Design the case that closes the motor of an exoskeleton's hip drive and carries the whole hip on the waist tube. Take the motor's axis on the frame's inner face as datum, with depths away from the frame. Four M4 screws come through the frame on a 97 mm circle, 60° above and below the fore-and-aft line. A flange of 88.47 mm, 2 mm deep, centres the case. The motor's leads cross this flange in two notches 9 mm wide, behind the axis and 25° above and below the fore-and-aft line. The 87 mm rotor reaches 20 mm deep, and its shaft ends in a 10 × 19 × 5 bearing with a 1 mm wave washer behind it. An encoder board with two M2 screws 25 mm apart sits at 33.8 mm. The waist tube, bore 21.2 × 31.2 mm, ends at 28 mm depth, 58.5 mm behind the axis, with M5 threads 21 mm above and below its centre. A strap bracket needs two M4 threads behind the upper frame screws. The peak torque is 41 N m; 1,000 a year, for left and right hips.

Rotor and bearing must run true to the frame, so the 88.5 mm pilot and the bearing's seat are bored in one set-up. That and the torque point to a case milled from 7075 plate. The pilot's bore runs on over the rotor and leaves it 0.75 mm all round. The floor lies at 21 mm, 1 mm clear of the rotor, and is only 1.5 mm thick away from the bearing's hub and the tail.

A tail 10 mm thick reaches back to the waist tube. Its rectangular spigot, 4 mm long and 0.05 mm clear on each side, takes the hip torque as a key would, and two M5 screws hold it in. The spigot is hollowed to save mass. At the frame, 41 N m over four screws at 48.5 mm radius is 211 N each.

The outline is symmetrical, and all four corners are also threaded from behind, so one case serves both hips. Two notches let the motor's leads out.

CAD program (build123d, mm):

```python
"""Drive case. The origin is on the hip's axis, in the frame's outer face, and x runs back: the motor's axis is at x = 97.5, the frame's inner face at z = -6, and depths run towards -z."""

from math import acos, cos, dist, radians, sin, tan
from build123d import *

DRAFT = 1
LEAD = 0.4  # lead-in chamfer
SLIP = 0.03
CLEAR = {2: 2.4, 3: 3.4, 4: 4.5, 5: 5.5}  # clearance holes of metric screws
PITCH = {2: 0.4, 3: 0.5, 4: 0.7, 5: 0.8}
FRAME_T = 6
SPUR_MODULE, PINION_TEETH, IDLER_TEETH, SECTOR_TEETH = 1.25, 18, 34, 70
IDLER_X = SPUR_MODULE * (SECTOR_TEETH + IDLER_TEETH) / 2
MOTOR_X = IDLER_X + SPUR_MODULE * (IDLER_TEETH + PINION_TEETH) / 2
ROTOR_BEARING = (10, 19, 5)
CASE_D, CASE_BORE, CASE_BOLT_R, CASE_BOLTS = 92, 88.5, 48.5, (60, 120, 240, 300)
CASE_FLOOR, CASE_END, CASE_HUB, CASE_WINDOW = -27, -28.5, ([(15.5, 0, 11), (0, 17, 3)], -39.8), 15  # hub: two corners of its lozenge, and the encoder's seat
CASE_THREAD = 8
ENCODER_THREAD = 4.6
ANCHOR_THREAD = 7
TAIL_Z, TAIL_HALF, SPIGOT_L = (-34, -24), 27.5, 4
LEAD_ANGLES, LEAD_NOTCH = (25, -25), (9, 5)
HOLDER_BOLT_R = 25.5
HOLDER_BOLTS = (45, 135, 225, 315)
WAVE_WASHER = (15.3, 18.6, 1)
ENCODER_HOLES = [(0, 12.5), (0, -12.5)]
SHAFT_END = CASE_FLOOR - ROTOR_BEARING[2]
RAIL_X = 156
RAIL = (20, 30, 1.5, 2)
GLIDE_TAPE = (0.5, 14, 17)  # tape on the rail that slides in the waist tube: its thickness; the other two values are not used here
SLEEVE_PLAY = GLIDE_TAPE[0] + 0.1
SLEEVE_PORT = (21, 9)
SLEEVE_FLANGE = (27, 3)
SLEEVE_BACK = RAIL[0] / 2 + SLEEVE_PLAY + SLEEVE_FLANGE[1]


def polar(r, angles, x=0):
    return [(x + r * cos(radians(a)), r * sin(radians(a))) for a in angles]


def rectangle(length, width, corner=0, x=0, y=0):
    return [(x + a * length / 2, y + b * width / 2, corner) for a, b in ((-1, -1), (1, -1), (1, 1), (-1, 1))]


def area_of(points):
    return sum(a[0] * b[1] - a[1] * b[0] for a, b in zip(points, points[1:] + points[:1])) / 2


def rounded(points, closed=True):
    """Lines and arcs through the corners (x, y) or (x, y, radius)."""
    spots, runs = [Vector(p[0], p[1]) for p in points], []
    for k, p in enumerate(points):
        here = spots[k]
        if len(p) < 3 or not p[2]:
            runs.append([here])
            continue
        u, v = (spots[k - 1] - here).normalized(), (spots[(k + 1) % len(spots)] - here).normalized()
        half = acos(u.dot(v)) / 2
        runs.append([here + u * (p[2] / tan(half)), here + (u + v).normalized() * (p[2] / sin(half) - p[2]), here + v * (p[2] / tan(half))])
    edges = []
    for k, run in enumerate(runs):
        if len(run) == 3:
            edges.append(Edge.make_three_point_arc(*run))
        following = runs[(k + 1) % len(runs)][0]
        if (closed or k + 1 < len(runs)) and (following - run[-1]).length > 1e-6:
            edges.append(Edge.make_line(run[-1], following))
    return Wire(edges)


def sketch(points, z=0, plane=Plane.XY):
    return plane.offset(z) * Face(rounded(points if area_of(points) > 0 else points[::-1]))


def inset(points, by, open_edge=False):
    """The outline moved inward; with open_edge, its closing edge stays."""
    hand, out = (1 if area_of(points) > 0 else -1), []
    for k, p in enumerate(points):
        a, b = points[k - 1], points[(k + 1) % len(points)]
        (ux, uy), (vx, vy) = [((q[0] - o[0]) / dist(o[:2], q[:2]), (q[1] - o[1]) / dist(o[:2], q[:2])) for o, q in ((a, p), (p, b))]
        du, dv = (0 if open_edge and k == 0 else by * hand), (0 if open_edge and k == len(points) - 1 else by * hand)
        turn = ux * vy - uy * vx
        x, y = ((du * vx - dv * ux) / turn, (du * vy - dv * uy) / turn) if abs(turn) > 1e-6 else (-uy * du, ux * du)
        radius = max(p[2] - (by if turn * hand > 0 else -by), 0.5) if len(p) > 2 and p[2] else 0
        out.append((p[0] + x, p[1] + y, radius))
    return out


def prism(points, z0, z1, draft=0, plane=Plane.XY):
    """The outline at z0, drawn to z1, narrowing by the draft."""
    if not draft:
        return Solid.extrude(sketch(points, z0, plane), plane.z_dir * (z1 - z0))
    top = inset(points, abs(z1 - z0) * tan(radians(draft)))
    return Solid.make_loft([sketch(points, z0, plane).outer_wire(), sketch(top, z1, plane).outer_wire()], True)


def pad(points, z0, z1, draft=0, plane=Plane.XY):
    add(prism(points, z0, z1, draft, plane))


def pocket(points, z0, z1, draft=0, plane=Plane.XY):
    add(prism(points, z0, z1, draft, plane), mode=Mode.SUBTRACT)


def peg(spot, d0, z0, z1, d1=None, plane=Plane.XY):
    """A cylinder or cone from d0 at z0 to d1 at z1."""
    base = Plane(plane.from_local_coords((spot[0], spot[1], z0)), plane.x_dir, plane.z_dir * (1 if z1 > z0 else -1))
    return Solid.make_cylinder(d0 / 2, abs(z1 - z0), base) if d1 is None else Solid.make_cone(d0 / 2, d1 / 2, abs(z1 - z0), base)


def drafted(d, height, draft=DRAFT):
    return d - 2 * abs(height) * tan(radians(draft))


def posts(spots, d, z0, z1, draft=0, plane=Plane.XY, mode=Mode.ADD):
    add([peg(p, d, z0, z1, drafted(d, z1 - z0, draft) if draft else None, plane) for p in spots], mode=mode)


def holes(spots, d, z0, z1, draft=0, plane=Plane.XY):
    posts(spots, d, z0, z1, draft, plane, Mode.SUBTRACT)


def sinks(spots, d, z, way, depth=None, plane=Plane.XY):
    """90 degree countersinks, d wide in the face at z, going into it the way given."""
    depth = depth or d / 2 - 0.5
    add([peg(p, d, z, z + way * depth, d - 2 * depth, plane) for p in spots], mode=Mode.SUBTRACT)


def seats(spots, d, z0, z1, plane=Plane.XY):
    """Bored or reamed holes, with a lead-in at z0."""
    holes(spots, d, z0, z1, plane=plane)
    sinks(spots, d + 2 * LEAD, z0, 1 if z1 > z0 else -1, 2 * LEAD, plane)


def blind_threads(spots, m, z0, z1, plane=Plane.XY):
    """Tapped from z0 to z1, and drilled three pitches further."""
    holes(spots, m, z0, z1, plane=plane)
    holes(spots, m - PITCH[m], z0, z1 + 3 * PITCH[m] * (1 if z1 > z0 else -1), plane=plane)


MOTOR = [(MOTOR_X, 0)]
CASE_SCREWS, HOLDER_SCREWS = polar(CASE_BOLT_R, CASE_BOLTS, MOTOR_X), polar(HOLDER_BOLT_R, HOLDER_BOLTS)
PORTS = [(RAIL_X, s * SLEEVE_PORT[0]) for s in (1, -1)]
FRAME_HOLDER_SCREWS, MOTOR_ENCODER_SCREWS = [[(MOTOR_X + x, y) for x, y in spots] for spots in (HOLDER_SCREWS, ENCODER_HOLES)]
SLEEVE_BORE = rectangle(RAIL[0] + 2 * SLEEVE_PLAY, RAIL[1] + 2 * SLEEVE_PLAY, RAIL[3] + SLEEVE_PLAY)
SPIGOT = [(RAIL_X + x, y, r) for x, y, r in inset(SLEEVE_BORE, 0.05)]


def blend_corners(outline, radius):
    """Rounds the inside corners of a sketch to what a cutter leaves."""
    face, corners = outline.face(), []
    for corner in face.outer_wire().vertices():
        ring_points = [Vector(corner) + Vector(*p) for p in polar(0.2, range(5, 360, 10))]
        if sum(face.is_inside(p) for p in ring_points) > 19:
            corners.append(corner)
    return face.fillet_2d(radius, corners)


def lead_notch(angle, x=0):
    """The way out for the motor's leads."""
    return Plane((x, 0, 0), polar(1, [angle])[0] + (0,), (0, 0, 1))


def case_outline(tail=None):
    with BuildSketch() as outline:
        with Locations(*MOTOR):
            Circle(CASE_D / 2)
        with Locations(*CASE_SCREWS):
            Circle(4.5)
        if tail:
            add(sketch(tail))
    return blend_corners(outline, 4.2)


start, end = MOTOR_X + 26, RAIL_X + SLEEVE_BACK - 1
tail = rectangle(end - start, 2 * TAIL_HALF, 5, (start + end) / 2)
with BuildPart() as case:
    extrude(Plane.XY.offset(CASE_END) * case_outline(tail), TAIL_Z[1] - CASE_END, dir=(0, 0, 1))
    extrude(Plane.XY.offset(TAIL_Z[1]) * case_outline(), -FRAME_T - TAIL_Z[1], dir=(0, 0, 1))
    pad(tail, TAIL_Z[0], CASE_END)
    pad([(MOTOR_X + s * x, s * y, r) for s in (1, -1) for x, y, r in CASE_HUB[0]], CASE_HUB[1], CASE_END)
    pad(SPIGOT, TAIL_Z[0], TAIL_Z[0] - SPIGOT_L + LEAD)
    pad(SPIGOT, TAIL_Z[0] - SPIGOT_L + LEAD, TAIL_Z[0] - SPIGOT_L, 45)
    pocket(rectangle(RAIL[0] - 4, RAIL[1] - 4, 4.2, RAIL_X), TAIL_Z[0] - SPIGOT_L, CASE_FLOOR)
    seats(MOTOR, CASE_BORE, -FRAME_T, CASE_FLOOR)
    seats(MOTOR, ROTOR_BEARING[1] + SLIP, CASE_FLOOR, SHAFT_END - WAVE_WASHER[2])
    holes(MOTOR, CASE_WINDOW, CASE_FLOOR, CASE_HUB[1])
    for angle in LEAD_ANGLES:
        pocket(rectangle(12, LEAD_NOTCH[0], 0, CASE_D / 2), -FRAME_T, -FRAME_T - LEAD_NOTCH[1], plane=lead_notch(angle, MOTOR_X))
    blind_threads(CASE_SCREWS, 4, -FRAME_T, -FRAME_T - CASE_THREAD)
    blind_threads(CASE_SCREWS, 4, CASE_END, CASE_END + ANCHOR_THREAD)
    blind_threads(MOTOR_ENCODER_SCREWS, 2, CASE_HUB[1], CASE_HUB[1] + ENCODER_THREAD)
    holes(PORTS, CLEAR[5], TAIL_Z[0], TAIL_Z[1])

result = case.part
```
